Two fine-focus knobs, one on each side of a microscope, share this shaft, which also drives the first wheel of a reduction gear on the left. Measured from the arm's middle, it turns in the 4 mm bore of a hollow pinion that reaches 54.6 mm to both sides and in 4 mm holes of the coarse knobs from 62.8 to 65 mm; the fine knobs start at 65.7 mm, have bores of 3.55 mm, 12 mm deep, and are each drawn on by an M2 screw, and the driven wheel, with 70 teeth of module 0.3 and profile shift -0.4, lies 12 mm off the axis from 54.8 to 56.8 mm. A student may hold one knob and force the other with 1 N m; 4,000 shafts are made a year.

The wheel's 70 teeth at 12 mm leave 2 x 12 / 0.3 - 70 = 10 teeth for the shaft, with a shift of +0.4 to match. Their tip circle is 3.84 mm, so they are hobbed straight into the shaft and nothing has to be fixed on it. They are 3 mm long, to cover the 2 mm wheel.

A neck of 2.4 mm on each side, below the tooth roots, lets the hob run out. These necks are the weakest sections: 1 N m between the knobs gives 16 x 1,000 / (π x 2.4³) = 368 MPa in shear. That is too much for an unhardened carbon steel, so the bar is 42CrMo4, bought quenched and tempered to a yield point of at least 900 MPa, which is 0.577 x 900 = 519 MPa in shear. Soft-annealed, the same steel would yield at the necks too.

The long journal is ground to 3.9 mm, which turns freely in the 4 mm bores. The ends are 3.6 mm and knurled: they pass those bores untouched, yet grip in the knobs' 3.55 mm. Each is 12 mm long and tapped M2. The whole shaft measures 155.4 mm.

CAD program (build123d, mm):

```python
"""Fine shaft."""

import math
from build123d import *

HUB_FACE = 54.6
COARSE_AT = 40
COARSE_H = 25
FINE_MODULE = 0.3
SUN = 10
SHIFT = 0.4
WAVE = 0.7
XY = Plane.XY
XZ = Plane.XZ
CUT = Mode.SUBTRACT
SIDES = (-1, 1)
PITCH = {1.6: 0.35, 2: 0.4, 2.5: 0.45, 3: 0.5, 4: 0.7}


def tan(angle):
    return math.tan(math.radians(angle))


def polar(r, angle):
    return r * math.cos(math.radians(angle)), r * math.sin(math.radians(angle))


def facing(at, way, x=None):
    return Location(Plane(origin=at, z_dir=way, x_dir=x))


def outline(points):
    """A polygon; a third number rounds that corner."""
    turn = sum(a[0] * b[1] - b[0] * a[1] for a, b in zip(points, [*points[1:], points[0]]))
    with BuildSketch() as sketch:
        Polygon(*[p[:2] for p in (points if turn > 0 else points[::-1])], align=None)
        for x, y, r in [p for p in points if len(p) > 2 and p[2]]:
            fillet(sketch.vertices().sort_by_distance((x, y, 0))[0], r)
    return sketch.face()


def spin(profile, mode=Mode.ADD):
    return revolve(XZ * outline(profile), Axis.Z, mode=mode)


def steps(z, *lengths):
    """Radii along a shaft from z upward: each length is (d, end), or (d, d at the end, end) for a cone."""
    points = []
    for *d, end in lengths:
        points += [p for p in [(d[0] / 2, z), (d[-1] / 2, end)] if p not in points[-1:]]
        z = end
    return points


def broken(line, side, edge=0.25):
    """Breaks the square corners that a tool reaches from an end; side is 1 outside and -1 in a bore."""
    line = [(line[0][0] - side, line[0][1]), *line, (line[-1][0] - side, line[-1][1])]
    points = []
    for k, (a, (r, z), b) in enumerate(zip(line, line[1:], line[2:]), 1):
        for face, land, rest, sense in ((a, b, line[:k], 1), (b, a, line[k + 1:], -1)):
            if face[1] == z and land[0] == r and side * (r - face[0]) > 0.45 and abs(land[1] - z) > 0.9 and all(side * (r - p[0]) > 0 for p in rest) and (side > 0 or len(rest) == 1):
                points += [(r - side * edge, z), (r, z + sense * edge)][::sense]
                break
        else:
            points.append((r, z))
    return points


def turned(outer, inner=None):
    inner = broken(inner, -1) if inner else [(0, outer[0][1]), (0, outer[-1][1])]
    return spin(broken(outer, 1) + inner[::-1])


def toothed(module, teeth, shift=0.0, thin=0.04, tip=1.0, root=1.25):
    """An involute wheel's face, with a tooth on +x."""
    pitch, base = module * teeth / 2, module * teeth / 2 * math.cos(math.radians(20))
    involute = lambda r: math.degrees(math.sqrt(max(r * r / base ** 2 - 1, 0)) - math.acos(min(base / r, 1)))
    half = lambda r: math.degrees((module * (math.pi / 2 + 2 * shift * tan(20)) - thin) / 2 / pitch) + involute(pitch) - involute(r)
    low, high = pitch + module * (shift - root), pitch + module * (shift + tip)
    radii, edges = [max(low, base), (max(low, base) + high) / 2, high], []
    for middle in [360 * k / teeth for k in range(teeth)]:
        rising, falling = [[polar(r, middle + side * half(r)) for r in radii] for side in SIDES]
        feet = [polar(low, middle + a) for a in (-half(low), half(low), 180 / teeth, 360 / teeth - half(low))]
        edges += [Edge.make_three_point_arc(*p) for p in (rising, (rising[2], polar(high, middle), falling[2]), falling[::-1], feet[1:])]
        edges += [Edge.make_line(feet[0], rising[0]), Edge.make_line(falling[0], feet[1])] if low < base else []
    return Face(Wire(edges))


def tip_d(module, teeth, shift=0.0):
    return round(module * (teeth + 2 + 2 * shift), 2)


def hob(gear):
    face, (module, teeth, start, end, shift) = toothed(gear[0], gear[1], gear[4], tip=1.02), gear
    add(Solid.make_cylinder(tip_d(module, teeth, shift) / 2 + 1, end - start, XY.offset(start)).cut(Solid.extrude(face.moved(Pos(0, 0, start - 1)), (0, 0, end - start + 2))), mode=CUT)


def hole(at, along, d, depth, **more):
    return {"at": tuple(at), "along": tuple(along), "d": d, "depth": depth, **more}


def tapped(at, along, size, length, **more):
    """A hole for a screw that goes in by length."""
    pitch = more.get("pitch") or PITCH[size]
    return hole(at, along, round(size - pitch, 2), round(length + 4 * pitch + 0.1, 2), tap=size, tap_depth=round(length + 2 * pitch, 2), **more)


def drill(holes):
    tools = []
    for h in holes:
        r, depth, thread, sink = h.get("ream", h["d"]) / 2, h["depth"], h.get("tap", 0) / 2, h.get("countersink", 0) / 2
        mouth = [(sink, 0.5), (sink, 0), (thread or r, (thread or r) - sink)] if sink else [(thread or r, 0.5)]
        threaded = [(thread, -h["tap_depth"]), (r, -h["tap_depth"])] if thread else []
        profile = [(0, 0.5), *mouth, *threaded, (r, -depth), (0, -depth - r / tan(h.get("angle", 118) / 2))]
        tools.append(Solid.revolve(XZ * outline(profile), 360, Axis.Z).moved(facing(h["at"], -Vector(h["along"]))))
    add(tools, mode=CUT)


SUN_GEAR = (FINE_MODULE, SUN, HUB_FACE, HUB_FACE + 3, SHIFT)
FINE_AT = COARSE_AT + COARSE_H + WAVE
FINE_END = FINE_AT + 12
FINE_SCREWS = [tapped((0, 0, side * FINE_END), (0, 0, -side), 2, 4) for side in SIDES]

with BuildPart() as p:
    step = FINE_AT - 0.6
    turned(steps(-FINE_END, (3.6, -FINE_AT), (3.6, 3.9, -step), (3.9, HUB_FACE - 5.5), (2.4, HUB_FACE), (tip_d(FINE_MODULE, SUN, SHIFT), HUB_FACE + 3), (2.4, HUB_FACE + 8.5), (3.9, step), (3.9, 3.6, FINE_AT), (3.6, FINE_END)))
    hob(SUN_GEAR)
    drill(FINE_SCREWS)

result = p.part
```
